In an air regulator, this part spreads the force of a coil spring, 13 mm outside, 9 mm inside and up to 190 N, over the flat 17.4 mm middle of a rubber diaphragm. The rubber has a hub 5.3 mm across and 2.5 mm high with a 1.3 mm relief hole, through which excess air must escape upward without being throttled further. Three fixed stops, reaching inward to 7.3 mm radius, end 2.3 mm above the rubber at rest, and must catch the part after it has risen at least 0.5 mm; the air carries some oil and water, and 50,000 are needed each year.

The spring must stay centred and must not cut the rubber. A disc 17 mm across covers the diaphragm's flat middle and stops short of its fold. It is 1.5 mm thick, so it rises 0.8 mm before its rim, which reaches 1 mm in under the stops, meets them.

An 8.6 mm spigot on top fits inside the spring with 0.2 mm to spare all round. Below, a socket 5.1 mm across and 2.5 mm deep grips the rubber hub by 0.2 mm, so plate and diaphragm stay together and in line. A 1.5 mm hole through the spigot's end lets the relief air out, and is wider than the hub's own 1.3 mm.

Disc, spigot and socket are a simple headed shape, so the plate is cold headed from low-carbon steel and the hole is drilled. Zinc plating keeps off rust.

The part in CadQuery (millimetres):

```python
"""Diaphragm plate."""

import cadquery as cq

EDGE = 0.4  # usual chamfer
HUB_D = 5.1
RELIEF_D = 1.3
PLATE_D = 17
PLATE_T = 1.5
PLATE_SPIGOT_D = 8.6
PLATE_H = 4.5
PLATE_SOCKET = 2.5

plate = (
    cq.Workplane("XY")
    .circle(PLATE_D / 2)
    .extrude(PLATE_T)
    .faces("<Z").edges().chamfer(0.3)
    .faces(">Z").edges().chamfer(0.2)
    .faces(">Z").workplane()
    .circle(PLATE_SPIGOT_D / 2)
    .extrude(PLATE_H - PLATE_T)
    .faces(">Z").edges().chamfer(EDGE)
    .faces(">Z").workplane()
    .hole(RELIEF_D + 0.2)
    .faces("<Z").workplane()
    .hole(HUB_D, PLATE_SOCKET)
)

result = plate
```
